Two 6004 bearings (20 x 42 x 12) carry a slow spindle, one flush with either end of a housing 100 mm long, and something must hold their inner rings apart while an M20 x 1 nut clamps them against the spindle's collar. The spindle has 20.01 mm journals and a 19.7 mm waist between them; the inner rings are 27 mm across at their faces, and another spacer of 37 bore stands between the outer rings. The assembly turns at up to 10 rpm in argon, vacuum and mercury vapour at up to 150 °C, and 12 are built a year.

The clamping force runs from ring to ring, so the spacer needs square ends and a full ring of metal. Mercury excludes brass and aluminium, and stainless 304 tube 25 x 3 does the job, cut, bored out from 19 to 20.2 and faced.

Length follows from the housing: 100 - 2 x 12 = 76 mm. I face it together with the outer rings' spacer, because any difference between the two would load the balls sideways.

The bore is 20.2, so the sleeve slides over the 20.01 journal without catching. The outside is 25. That bears on the inner ring only, 2 mm inside its 27 mm edge in diameter, and stays 6 mm clear of the outer spacer on each side. The section is π/4 x (25² - 20.2²) = 170 mm², ample for a nut tightened by hand spanner.

The model, in build123d:

```python
"""Spindle sleeve. Between the bearings' inner rings."""

from build123d import *

HEAD_H = 100
SPINDLE_D = 20
SPINDLE_COLLAR_D = 25
SLEEVE_PLAY = 0.2


def outline(points, plane=Plane.XY):
    """A closed sketch through (u, v), or (u, v, radius) for a round corner."""
    with BuildSketch(plane) as sketch:
        Polygon(*[p[:2] for p in points], align=None)
        for u, v, r in [p for p in points if len(p) == 3 and p[2]]:
            fillet(sketch.vertices().sort_by_distance((u, v, 0))[0], r)
    return sketch.sketch


def turn(profile, mode=Mode.ADD):
    """Revolves (radius, z) about z."""
    revolve(outline(profile, Plane.XZ), Axis.Z, mode=mode)


def annulus(outer, inner, z0, z1, mode=Mode.ADD):
    turn([(inner / 2, z0), (outer / 2, z0), (outer / 2, z1), (inner / 2, z1)], mode)


BEARINGS = {608: (8, 22, 7), 6001: (12, 28, 8), 6004: (20, 42, 12)}
outer = SPINDLE_COLLAR_D
inner = SPINDLE_D + SLEEVE_PLAY
high = HEAD_H - 2 * BEARINGS[6004][2]

with BuildPart() as ring:
    annulus(outer, inner, 0, high)

result = ring.part
```
